Two covers per slide table, 12,000 a year, close the ends of a guide block and turn its 2.5 mm balls from the working row, 12.3 mm either side of centre, into return holes at 8.1 mm. Taking the ball centres' height and the block's end face as datum, each is held by M1.6 screws 5.2 mm out and located in 1.5 mm holes 6.2 mm out and 2.2 mm up on the right, down on the left, seen from outside; a half-spool of 1 mm radius, 4.6 mm long, guides the balls inside each turn, and a 7.5 mm way for a screw head is centred on the face. The table passes at up to 500 mm/s with walls 12.5 mm out and a raceway of 1.3 mm radius round the balls; there is room 4 mm above and below and 5 mm deep.

Balls slide round the turns under grease, so I mould the cover in acetal, which is slippery and gives the curved ways straight from the tool. Without its tongues and pegs it is 24 mm wide, 7.4 mm high and 4.6 mm deep, with 1 degree of draft.

Each turn is a 2.8 mm way bent at 2.1 mm radius, half the distance between the rows. It leaves 1.1 mm of wall at the outer end. A tongue of 1.1 mm radius reaches into the table's raceway and lifts the balls out of it, about 0.15 mm clear of the steel. A seat across the turn takes the half-spool.

Two 1.4 mm pegs on a diagonal fix the cover's place, so the small screws only clamp. The 7.5 mm notch for the screw head leaves 0.85 mm of wall behind it.

The part in CadQuery (millimetres):

```python
"""Ball cover."""

import cadquery as cq

edge_break = 0.2
clearance_d = {1.6: 1.8, 3: 3.4, 4: 4.5}
mount_sink_d = 7.5
race_x = 12.3
turn_r = 2.1
way_d = 2.8
guide_w = 24
cover_h, cover_t, cover_draft = 7.4, 4.6, 1
cover_screw_d = 1.6
cover_screw_x = 5.2
peg_d = 1.4
peg_h = 1
peg_x = 6.2
peg_rise = 2.2
scoop_r, scoop_start = 1.1, 1.8  # tongue that lifts the balls out of the table's raceway
return_r, return_h, return_play = 1, 4.6, 0.05
scraper_corner = 0.5
sides = (-1, 1)
turn_x = race_x - turn_r


def ball_turn():
    """The room of one half turn, about y: a disc with a round rim, and the return guide's seat across it."""
    disc = (
        cq.Workplane("XY")
        .moveTo(0, -way_d / 2)
        .lineTo(turn_r, -way_d / 2)
        .threePointArc((turn_r + way_d / 2, 0), (turn_r, way_d / 2))
        .lineTo(0, way_d / 2)
        .close()
        .revolve(360, (0, 0), (0, 1))
    )
    seat = cq.Workplane("XZ").circle(return_r + return_play).extrude(return_h / 2 + return_play, both=True)
    return disc.union(seat)


turn = ball_turn()
outline = cq.Sketch().rect(guide_w, cover_h).vertices().fillet(scraper_corner)
cover = cq.Workplane("XY").placeSketch(outline).extrude(cover_t, taper=cover_draft)

scoops = (
    cq.Workplane("XY", origin=(0, 0, scoop_start))
    .pushPoints([(s * race_x, 0) for s in sides])
    .circle(scoop_r)
    .extrude(cover_t - scoop_start)
)
cover = cover.union(scoops)
for s in sides:
    cover = cover.cut(turn.translate((s * turn_x, 0, 0)))

screw_holes = (
    cq.Workplane("XY")
    .pushPoints([(s * cover_screw_x, 0) for s in sides])
    .circle(clearance_d[cover_screw_d] / 2)
    .extrude(cover_t, both=True)
)
cover = cover.cut(screw_holes)

pegs = (
    cq.Workplane("XY")
    .pushPoints([(s * peg_x, s * peg_rise) for s in sides])
    .circle(peg_d / 2)
    .extrude(-peg_h)
)
cover = cover.union(pegs).faces("<Z").edges().chamfer(edge_break)

mount_sink = cq.Workplane("XZ").circle(mount_sink_d / 2).extrude(cover_h, both=True)
result = cover.cut(mount_sink)
```
